An outdoor play counter needs a support under each end of its planked top, 400 a year in all, fitted between two legs whose facing sides are 198 mm apart. Taking the middle of the support's upper face as datum, each leg's two 5 mm screws arrive 35 mm down, 9 mm either side of the centreline, and reach 38.5 mm in; 4 mm plank screws come down 11 mm outward of the centreline at 16, 61 and 88 mm each way along, and the end boards' screws enter the outer face, 21 mm out, 24 mm down at 26 and 68 mm each way, all 18.5 mm deep. The legs are 42 mm wide, the board that hides the support from the front reaches 92 mm down, and a climbing child or leaning adult puts up to 670 N on one place.

The height of the leg screws decides this section. At 35 mm down, a rail 42 mm deep would have only about 5 mm of wood under the pilot holes. I make it 60 mm deep, which leaves 23 mm and stays hidden behind the 92 mm board. The width matches the legs at 42 mm.

Bending is then slight: 670 × 198 / 4 / 25,200 = 1.3 MPa. The joints carry the real burden. With the load beside a leg, two screws take about 335 N each, in end grain, so their 3.3 mm pilots go 39 mm deep.

The rail is pine, sawn square from a planed bar with 3 mm eased edges, then drilled in a jig and varnished. Ten 2.6 mm pilots, each 19 mm deep, take the plank and end-board screws. The outermost plank screws still stand 11 mm from the rail's ends.

The model, in CadQuery:

```python
"""Top end rail."""

import cadquery as cq

WIDTH = 770
BOARD_T = 12
BOARD_W = 92
TOP_W = 75  # the narrower planed board of the top
BAR, BAR_R = 42, 3  # planed square for legs and rails
TOP_RAIL_H = 60  # deeper, so that its screws pass well below a leg's end
SEAM = 2  # room for each board to swell, half on each side
PITCH, TOP_PITCH = BOARD_W + SEAM, TOP_W + SEAM
INNER_D = 3 * PITCH
LEG_X, LEG_Y = WIDTH / 2 - BOARD_T - BAR / 2, (INNER_D - BAR) / 2
END_RAIL_L = 2 * LEG_Y - BAR
PILOT_D = 2.6
PILOT_L = 19
RAIL_PILOT_D = 3.3
RAIL_PILOT_L = 39
EDGE = 15  # from a top plank's long edge
TOP_INSET = 22  # from the rim of the top
NEAR_EDGE = 10  # an outer top plank's inner screws keep clear of the rail's end
TOP_SCREW_X = WIDTH / 2 - TOP_INSET
ROW_DEPTH = 24  # the cladding's screws, from a rail's edge
BOTH = (-1, 1)
PAIR = 9
TOP_END_JOINT = [(s * PAIR, -35) for s in BOTH]  # 7 diameters below the leg's end

END_BOARD_PILOTS = [(s * x, -ROW_DEPTH) for s in BOTH for x in (LEG_Y - PITCH, 2 * PITCH - LEG_Y)]
TOP_END_PILOTS = [(s * (x + SEAM / 2), TOP_SCREW_X - LEG_X)
                  for s in BOTH for x in (EDGE, TOP_W - EDGE, TOP_PITCH + NEAR_EDGE)]

part = (
    cq.Workplane("XY", origin=(0, 0, -TOP_RAIL_H))
    .box(END_RAIL_L, BAR, TOP_RAIL_H, centered=(True, True, False))
    .edges("|X")
    .fillet(BAR_R)
)

for s in BOTH:
    part = part.cut(
        cq.Workplane("YZ", origin=(s * END_RAIL_L / 2, 0, 0))
        .pushPoints(TOP_END_JOINT)
        .circle(RAIL_PILOT_D / 2)
        .extrude(-s * RAIL_PILOT_L)
    )

part = part.cut(
    cq.Workplane("XZ", origin=(0, BAR / 2, 0))
    .pushPoints(END_BOARD_PILOTS)
    .circle(PILOT_D / 2)
    .extrude(PILOT_L)
)

part = part.cut(
    cq.Workplane("XY")
    .pushPoints(TOP_END_PILOTS)
    .circle(PILOT_D / 2)
    .extrude(-PILOT_L)
)

result = part
```
